This is the short line that takes glue from the cartridge's outlet to the dispensing valve. Both ends sit on the same moving head, so the line never flexes.

It joins two compression elbows made for 12 mm tube. Their centres are 103 mm apart on one straight line, and they face each other. In each, the tube butts against a stop 14 mm from the elbow's centre. The elbows' own passages are 6 mm in diameter.

The line carries thick silicone or epoxy at up to 7.4 bar, at room temperature. Glue sometimes cures inside it, and the user must be able to clear it or swap it cheaply. Make 300 a year, plus spares.

Cured glue decides the material: silicone and epoxy hardly stick to PTFE, so a plug can be pushed out. Stock 12 mm tube fits the elbows and only has to be cut square, and a spare is just another length.

Between the two stops there are 103 − 2 × 14 = 75 mm, and that is the length.

I choose an 8 mm bore. It is wider than the elbows' 6 mm, so the tube isn't the narrowest place for thick glue, and it still leaves a 2 mm wall for the compression nuts to grip. At 7.4 bar the stress at the bore is 0.74 × (6² + 4²) / (6² − 4²) = 1.9 MPa, which is low for PTFE. The material creeps under a nut, so the joints need a check after the first days of use.

The model, in CadQuery:

```python
"""Feed tube."""

import cadquery as cq

NOZZLE_X = -111
FEED_D = 12
FEED_BORE = 8
FEED_SOCKET = (14, 26)
HOLDER_X = -8

FEED_L = HOLDER_X - NOZZLE_X - 2 * FEED_SOCKET[0]

result = (
    cq.Workplane("XY")
    .workplane(offset=-FEED_L / 2)
    .circle(FEED_D / 2)
    .circle(FEED_BORE / 2)
    .extrude(FEED_L)
)
```
